When a balancing robot loses power it tips onto its chin. A pad is needed for the left half of it; five a year. Datum: hip axis, x back, y up, z outward from the robot's middle.

- The pad sits on a painted nylon shell, round in section: at z 26 centre (−131,−9), radius 39; at z 46 (−130,−7), 40; at z 66 (−125,0), 44; at z 86 (−116,12), 51. Underneath, it runs on from these circles straight back, tangent to a circle round the hip axis, radius 64.5 (65 at z 86).
- The shell starts at z 28. A 20 mm tube comes out of it there, with its axis at (−148,−30), and runs on inward; the pad may cover it to z 13. Its outer end lies in the shell and is cut at 45°; from about z 50 to 70 it stands up to 2 mm out of the shell, under the pad.
- The floor strikes from the front and below, 30° under level.
- From mid-height the pad must absorb about 4.4 J, and pass on no more than about 1.9 kN.
- It must survive many falls, on hard floors.

To absorb 4.4 J at no more than 1.9 kN, the pad must give several millimetres and spring back each time. Solid rubber is too stiff for that, and a printed shell would crack. Microcellular polyurethane foam of about 500 kg/m³ gives about 6 mm by my estimate, still to be tested. It is cast in a simple mould.

The outside is a smooth loft from the robot's middle outward. Near the inner end the foam is about 9 mm thick in the direction of the blow and 13 mm just below it, and it thins toward the outer end. Its lips stay at least 3 mm thick, so that the mould fills.

The back follows the shell, and the tube's end where it stands out, with a gap of 0.1 for glue, so the whole face is bonded and supported. The inner end reaches 12 mm past the shell's and lies round the tube with a gap of 0.1. It is open to the rear there, so the pad goes on from the front after the tube is in.

CAD program (CadQuery, mm):

```python
"""Bumper left."""

import math
import cadquery as cq

CENTRE = (0, 0)
PIVOT = (65, 75)
OUTLINE = [(0, 0, 62), (*PIVOT, 18), (49, 134, 32), (-16, 140, 26), (-86, 66, 70), (-106, 42, 53)]
WALL_IN = 76
BAND_ROWS = [(126, 0.5, (-86, 66, 70.5), (-106, 42, 53.5)), (106, 3, (-87, 64, 72), (-110, 27, 53)),
             (86, 3, (-89, 61, 73), (-116, 12, 51)), (66, 2.5, (-89, 61, 73), (-125, 0, 44)),
             (46, 2.5, (-89, 61, 73), (-130, -7, 40)), (26, 2.5, (-89, 61, 73), (-131, -9, 39))]
NOSE_IN = 28
NOSE_WAY = 30
PAD_GLUE = 0.1
BUMPER_ROWS = [(16, [(-166, -21, 8), (-160, -28, 13), (-146, -40, 18), (-123, -49, 5)]), (36, [(-169, -14, 5), (-160, -27, 13), (-146, -39, 18), (-122, -49, 4.5)]),
               (60, [(-168, -15, 4), (-158, -27, 11), (-144, -37, 15), (-121, -46, 4.5)]), (84, [(-158, -20, 4), (-152, -25, 6), (-139, -34, 8), (-124, -40, 5)])]
TUBE_D = 20
LOW_TUBE = (-148, -30)
MITRE = 45
FLANGE_T = 6
TUBE_L = 2 * (WALL_IN - FLANGE_T)


def polar(r, angle, at=CENTRE):
    return at[0] + r * math.cos(math.radians(angle)), at[1] + r * math.sin(math.radians(angle))


def heading(a, b):
    return math.degrees(math.atan2(b[1] - a[1], b[0] - a[0]))


def nose(along, across):
    """A place from the lower tube's axis, along and across the way of a blow."""
    return polar(across, NOSE_WAY + 90, polar(along, NOSE_WAY, LOW_TUBE))


def cord(circles, grow=0.0):
    """For each circle (x, y, r) that a cord passes, anticlockwise: start, middle and end of its arc."""
    ring = [((x, y), r + grow) for x, y, r in circles]
    normals = [heading(a, b) - math.degrees(math.acos((p - q) / math.dist(a, b))) for (a, p), (b, q) in zip(ring, ring[1:] + ring[:1])]
    return [[polar(r, before + part * ((after - before) % 360), at) for part in (0, 0.5, 1)] for (at, r), before, after in zip(ring, normals[-1:] + normals, normals)]


def wrap(circles, z=0.0, grow=0.0):
    """The outline that a cord takes round circles."""
    arcs = cord(circles, grow)
    outline = cq.Workplane("XY", origin=(0, 0, z)).moveTo(*arcs[0][0])
    for (_, middle, end), following in zip(arcs, arcs[1:] + arcs[:1]):
        outline = outline.threePointArc(middle, end).lineTo(*following[0])
    return outline.close()


def loft(outlines):
    return cq.Workplane(obj=cq.Solid.makeLoft([outline.val() for outline in outlines]))


def mitred_bar(d):
    """The tube's outside: its ends are cut at 45 degrees, and its back, at +X, is the longer side"""
    slant = d * math.tan(math.radians(MITRE))
    side = (
        cq.Workplane("XZ")
        .polyline([(-d, slant - TUBE_L / 2), (d, -slant - TUBE_L / 2), (d, TUBE_L / 2 + slant), (-d, TUBE_L / 2 - slant)])
        .close()
        .extrude(d, both=True)
    )
    return cq.Workplane("XY").circle(d / 2).extrude(TUBE_L / 2 + TUBE_D, both=True).intersect(side)


def band_body(grow=0.0, past=0.0):
    """The shell's solid, grown or shrunk all round and drawn out at both ends."""
    ends = {BAND_ROWS[0][0]: past, BAND_ROWS[-1][0]: -past}
    return loft([wrap([(x, y, r + top) for x, y, r in OUTLINE[:4]] + [front, chin], z + ends.get(z, 0), grow) for z, top, front, chin in BAND_ROWS])


def make_bumper_left():
    below = cq.Workplane("XY").box(320, 290, NOSE_IN - PAD_GLUE, centered=False).translate((-200, -90, 0))
    band = band_body(PAD_GLUE, 0.01).cut(below)
    # Open to the rear, so that it goes on over the tube
    slot = wrap([(*LOW_TUBE, TUBE_D / 2 + PAD_GLUE), (*nose(60, 0), TUBE_D / 2 + 3)]).extrude(NOSE_IN)
    tube = mitred_bar(TUBE_D + 2 * PAD_GLUE).rotate((0, 0, 0), (0, 0, 1), NOSE_WAY).translate((*LOW_TUBE, 0))
    return loft([wrap(circles, z) for z, circles in BUMPER_ROWS]).cut(band).cut(slot).cut(tube)


result = make_bumper_left()
```
